- Job: the middle of three thumb segments on a teaching robot hand. A link from the palm turns it as the thumb closes.
- Datum: the second joint's axis, with x toward the third joint and y toward the gripping side.
- Second joint (0, 0): holds the shank of a pivot bush, 4.95 mm across and 4.3 mm long between its flange and a washer.
- Third joint (19, 0): turns on a sleeve of the same size.
- Palm link's pin (-3.3, 15.7): holds a bush shank 2.95 mm across, 4.3 mm between its end faces.
- Guard screw, M2, at (9.5, -9.5): clamped here, without load in use.
- Loads in the hardest grasp: about 5 N from the link and 10 N at the third joint.
- Both joints must stay free when their screws are tight.
- Indoors, dry; 1,000 a year, and no moulds.

All four interfaces lie in one plane, so this is a flat plate: 4 mm extruded acrylic, laser-cut. Each sheet is gauged and taken only at 4 ± 0.15 mm, since cast sheet sold as 4 mm can be thicker than 4.3 mm and would bind the joints. In 4.3 mm of room the plate then keeps 0.15 to 0.45 mm of end play, and the screws of the joints and the link pin clamp only their bushes.

The pivot holes are reamed to 5 mm and the link pin's to 3 mm, which leaves 0.05 mm on each bush. One jig places them, along with the drilled 2.2 mm guard hole.

A tail reaches out to the link pin. It is at least 8.4 mm wide and leaves 2.7 mm of acrylic round the hole. Even the full 5 N × 16 mm = 80 N mm would put only 1.7 MPa on it. A hump on the other edge surrounds the guard hole with at least 2.8 mm.

The rounds at the joints, of radius 9 and 8 mm, are larger than these loads need.

The model, in build123d:

```python
"""Thumb middle phalanx."""

import math
from dataclasses import dataclass, replace
from build123d import *

PLATE = 4
LINK_T = 0.8
M2_CLEAR = 2.2
M2_CLOSE = 2.1
M3_FLATS = 5.5
SERVO_L = 22.8
SERVO_END = 6.1
SERVO_MID = SERVO_END - SERVO_L / 2
EAR_PITCH = 27.8
EAR_HOLES = [(SERVO_MID + side * EAR_PITCH / 2, 0) for side in (-1, 1)]
HORN_R = 9.5
HORN_TOP = 16.5
HORN_T = 2.8
PIVOT_BORE, PIN_BORE = 5, 3  # reamed
RUNNING = 0.05  # off the sleeve's diameter; put together with silicone grease
PLATE_PLAY = 0.15  # at each face: over the sheet's limits a plate keeps 0.15 to 0.45 of end play
THROUGH_PLATE = PLATE + 2 * PLATE_PLAY


@dataclass
class Bush:
    """A flange with a sleeve on which an eye turns. The flange is clamped to metal, or has a shank behind it that passes through an acrylic plate."""

    bore: float
    eye: float  # the holes that take the sleeve and the shank
    eye_t: float
    play: float  # at each face of the eye
    flange_d: float
    flange: float
    lead_in: float
    shank: float = 0

    @property
    def sleeve_d(self):
        return self.eye - RUNNING

    @property
    def seat(self):
        """From the piece that carries it to the one that turns."""
        return (PLATE_PLAY if self.shank else 0) + self.flange + self.play

    @property
    def length(self):
        return self.shank + self.flange + self.eye_t + 2 * self.play

    def build(self):
        with BuildPart() as bush:
            with BuildSketch(Plane.XY.offset(self.shank)):
                Circle(self.flange_d / 2)
            extrude(amount=self.flange)
            with BuildSketch():
                Circle(self.sleeve_d / 2)
            extrude(amount=self.length)
            ends = bush.edges().filter_by(GeomType.CIRCLE).sort_by(Axis.Z)
            chamfer([ends[0], ends[-1]] if self.shank else ends[-1], self.lead_in)
            Hole(self.bore / 2)
        return bush.part


THUMB_ANCHOR_BUSH = Bush(M2_CLOSE, PIN_BORE, LINK_T, play=0.1, flange_d=4.5, flange=2, lead_in=0.1)
TAIL_BUSH = replace(THUMB_ANCHOR_BUSH, flange=3.2, shank=THROUGH_PLATE)  # the thumb's long link clears the head of its second pivot
LINK_BUSH = replace(TAIL_BUSH, flange_d=5, flange=0.5)
SWIVEL_BUSH = replace(LINK_BUSH, eye_t=HORN_T, flange=1, shank=0)
SLIDER_FLAT = 3.95  # seat of the swivel bush, from the axis
SLIDER_Z = HORN_TOP + SWIVEL_BUSH.seat + SLIDER_FLAT
BALL_RISE = 6.5
PALM_TOP = 32
PALM_BACK = PALM_TOP - PLATE
FACE = PLATE / 2
OVERTRAVEL = 3  # degrees from the end of a digit's travel to its stop
KNUCKLE_Z = 23


def polar(radius, angle):
    return Vector(radius, 0).rotate(Axis.Z, angle)


def bearing(way):
    """The angle of a direction in the XY plane."""
    return math.degrees(math.atan2(way.Y, way.X))


def within_turn(angle):
    return (angle + 180) % 360 - 180


def apex(a, from_a, b, from_b, side=1):
    """The point at these distances from a and b, to the left of a-b for side 1."""
    span = (b - a).length
    opening = math.degrees(math.acos((span**2 + from_a**2 - from_b**2) / (2 * span * from_a)))
    return a + polar(from_a, bearing(b - a) + side * opening)


@dataclass
class Linkage:
    """Two crossed four-bar loops. Each phalanx has its pivot at the origin, x toward the tip and y toward the palm side."""

    first: float
    middle: float
    ball: Vector  # on the first phalanx
    anchor: Vector  # on the palm, from the first pivot
    tail: Vector  # the long link's pin on the middle phalanx
    long_link: float
    lug: Vector  # the short link's pin on the first phalanx, from the second pivot
    heel: Vector  # the short link's pin on the tip
    short_link: float
    guard: Vector  # a long screw on the middle phalanx; it keeps the short link from its dead point while the long link is off, and bears no load in use
    travel: tuple  # angle of the first phalanx, open and closed

    def pose(self, lift):
        """Where the phalanges and links lie with the first phalanx at this angle."""
        j2 = polar(self.first, lift)
        tail = apex(j2, self.tail.length, self.anchor, self.long_link, 1 if self.tail.Y < 0 else -1)
        middle = bearing(tail - j2) - bearing(self.tail)
        j3 = j2 + polar(self.middle, middle)
        lug = j2 + self.lug.rotate(Axis.Z, lift)
        heel = apex(j3, self.heel.length, lug, self.short_link)
        return {"first": (Vector(), lift), "middle": (j2, middle), "tip": (j3, bearing(heel - j3) - bearing(self.heel)),
                "long link": (self.anchor, bearing(tail - self.anchor)), "short link": (lug, bearing(heel - lug))}

    def stop(self, closed, outward):
        """A point of the edge on which the ball stud's nut lands, past the open or the closed end; outward of the stud."""
        way = 1 if closed else -1
        angle = bearing(self.ball) + self.travel[closed] + way * OVERTRAVEL
        return polar(self.ball.length + outward, angle) + polar(M3_FLATS / 2, angle + way * 90)


THUMB = Linkage(first=28.5, middle=19, ball=polar(11.5, 5), anchor=Vector(16.2, -20.6), tail=polar(16, 102), long_link=36.2,
                lug=polar(6.3, 47), heel=polar(6.3, 185), short_link=11.3, guard=Vector(9.5, -9.5), travel=(21, 81))
FINGER = Linkage(first=33, middle=36, ball=polar(17.5, -100), anchor=Vector(-2.5, 15), tail=polar(11.5, -168), long_link=33.6,
                 lug=polar(9.5, 70), heel=polar(7, -160), short_link=27.5, guard=Vector(22.5, 1), travel=(-11, 49))  # two degrees further the tips lie on the palm cover


@dataclass
class Digit:
    name: str
    linkage: Linkage
    knuckle: tuple  # the first pivot
    splay: float  # from y toward x
    lift: float  # of the first phalanx, as drawn
    servo: Plane  # on the underside of the ears, z along the output shaft
    horn: float  # from x, as drawn

    @property
    def plane(self):
        return Plane(self.knuckle, x_dir=polar(1, 90 - self.splay), z_dir=polar(1, -self.splay))

    def frame(self, part):
        at, angle = self.linkage.pose(self.lift)[part]
        return self.plane.location * Pos(at) * Rot(Z=angle)

    def ball(self, lift):
        return self.plane.from_local_coords(self.linkage.ball.rotate(Axis.Z, lift) + Vector(0, 0, FACE + BALL_RISE))

    @property
    def slider(self):
        return self.servo.origin + self.servo.z_dir * SLIDER_Z + polar(HORN_R, self.horn)

    def horn_turn(self, lift):
        """How far the horn turns about z to bring the first phalanx to this angle."""
        shaft, ball = self.slider - polar(HORN_R, self.horn), self.ball(lift)
        rise = ball.Z - shaft.Z
        reach = math.sqrt((self.ball(self.lift) - self.slider).length ** 2 - rise**2)
        return within_turn(bearing(apex(shaft, HORN_R, ball - Vector(0, 0, rise), reach, -1) - shaft) - self.horn)

    def rod_tilt(self, lift):
        """How far the rod rocks in the slider as the ball rises or falls to this angle."""
        reach = (self.ball(self.lift) - self.slider).length
        now, drawn = (math.degrees(math.asin((self.slider.Z - self.ball(angle).Z) / reach)) for angle in (lift, self.lift))
        return now - drawn

    def on_palm(self, forward, across):
        at = self.plane.from_local_coords((forward, 0, across))
        return at.X, at.Y

    def by_servo(self, forward, across):
        """A point of the palm, from the servo's shaft toward its lead."""
        at = self.servo.from_local_coords((forward, across))
        return at.X, at.Y

    @property
    def ear_screws(self):
        return [self.by_servo(*at) for at in EAR_HOLES]


def finger_servo(x, y, heading):
    """Hangs under the back plate; its lead leaves toward heading."""
    return Plane((x, y, PALM_BACK), x_dir=polar(1, heading), z_dir=(0, 0, -1))


middle = Digit("middle", FINGER, (8, 93, KNUCKLE_Z), 1, 28.5, finger_servo(3, 54.5, 90), 10.5)


def belt(*rounds):
    """A face whose edge runs anticlockwise round circles (centre, radius) and along their tangents; a negative radius is a hollow."""
    rounds = [(Vector(centre), radius) for centre, radius in rounds]
    runs = []
    for (a, ra), (b, rb) in zip(rounds, rounds[1:] + rounds[:1]):
        outward = bearing(b - a) - math.degrees(math.acos((ra - rb) / (b - a).length))
        runs.append((a + polar(ra, outward), b + polar(rb, outward)))
    with BuildSketch(mode=Mode.PRIVATE) as shape:
        with BuildLine():
            for (start, end), (onward, _) in zip(runs, runs[1:] + runs[:1]):
                Line(start, end)
                TangentArc(end, onward, tangent=end - start)
        make_face()
    return shape.sketch


def drill(holes):
    """Through holes (place, diameter, and "ream" or "tap" if they are finished so) in the flat piece that is being built."""
    for at, d, *_ in holes:
        with Locations(at):
            Hole(d / 2)


def middle_holes(k):
    return [(Vector(), PIVOT_BORE, "ream"), (Vector(k.middle, 0), PIVOT_BORE, "ream"), (k.tail, PIN_BORE, "ream"), (k.guard, M2_CLEAR)]


with BuildPart() as phalanx:
    with BuildSketch():
        Circle(9)
        with Locations((THUMB.middle, 0)):
            Circle(8)
        add(belt(((0, -3.5), 5), ((10, -8.5), 5), ((THUMB.middle, -2.5), 5)))
        add(belt((polar(3, 195), 4.5), (THUMB.tail, 4.2)))  # tail for the long link
    extrude(amount=PLATE)
    drill(middle_holes(THUMB))

result = phalanx.part
```
